A ceramic heating tube wrapped in fibre blanket needs a can that keeps the blanket pressed on it. Datum: the can's front edge, measured rearwards.
- Contents: Ø41 mm and 153 mm long, pushed in from the front with the leads already attached and pointing down.
- Leads leave at the bottom, 13 mm from the front edge, through a ceramic bush made for a 9 mm slot. The bush has Ø11 mm rims and a 1.3 mm groove.
- A ring with a Ø42.1 mm opening is welded on 6.5 to 7.5 mm from the front; a 22 mm gap at its bottom lets the leads and their bush pass. A Ø42 mm disc closes the rear.
- The front end stands in a Ø44 mm pocket without touching it.
- 325 °C in use at the hottest place. The place where a thermal cut-out is tied on has 240 °C in use, and would reach 395 °C if the control stuck.
- 3,000 a year.

In a 22 °C room, a stuck control would raise the cut-out's place by 373 °C instead of 218 °C. In the same ratio the hottest place would reach 22 + 303 × 373 / 218, about 540 °C. At up to that heat, with parts to be welded on, the can is stainless steel 304, which resists scaling to over 800 °C: a laser-cut blank, rolled to Ø42 and seam welded, 153 mm long.

The bush sets the wall. Across its Ø11 rim the can's curve and a 0.5 mm wall together take 1.25 mm of the 1.3 mm groove; a 0.6 mm wall would need 1.36 mm and jam. It also gives the Ø41 bore that the blanket fills.

The leads cannot be threaded through a closed hole once they are on the tube. The 9 mm opening is therefore a notch that runs out to the front edge, with its round end centred 13 mm back. Tube and leads slide in together, and the bush follows along the notch. The opposite side of the can stays whole.

The model, in OpenSCAD:

```openscad
// Jacket. The can round the insulation. The element slides in and out at the front, its leads in the notch
// z runs forward along the can, with the front edge at z = 75.5; x points down

$fn = 96;

PORT_D = 9;
GUARD_L = 154;
CAP_Z = GUARD_L / 2;
BORE_L = 150;
GASKET_RECESS = 1;
TUBE_WALL = 1.5;
NOSE_Z = CAP_Z + GASKET_RECESS - 0.5;
TUBE_END = NOSE_Z - BORE_L - TUBE_WALL;
PAD_T = 3.5;
JACKET_D = 42;
JACKET_T = 0.5;
JACKET_Z = [TUBE_END - PAD_T, CAP_Z - 1.5];  // fast at the front, free to grow at the rear
COIL_PITCH = 1.05;
COIL_TURNS = 122;
COIL_Z = -3;
ANCHOR_W = 3;
COIL_L = COIL_TURNS * COIL_PITCH;
ANCHOR_Z = [for (end = [-1, 1]) COIL_Z + end * (COIL_L + ANCHOR_W) / 2];
LEAD_Z = ANCHOR_Z[1];

module ring(outer, inner, z0, z1) {
    translate([0, 0, z0])
        linear_extrude(z1 - z0)
            difference() {
                circle(d = outer);
                circle(d = inner);
            }
}

difference() {
    ring(JACKET_D, JACKET_D - 2 * JACKET_T, JACKET_Z[0], JACKET_Z[1]);

    // notch for the leads, open at the front
    rotate([90, 0, 90])
        linear_extrude(JACKET_D)
            hull()
                for (z = [LEAD_Z, 2 * JACKET_Z[1] - LEAD_Z])
                    translate([0, z]) circle(d = PORT_D);
}
```
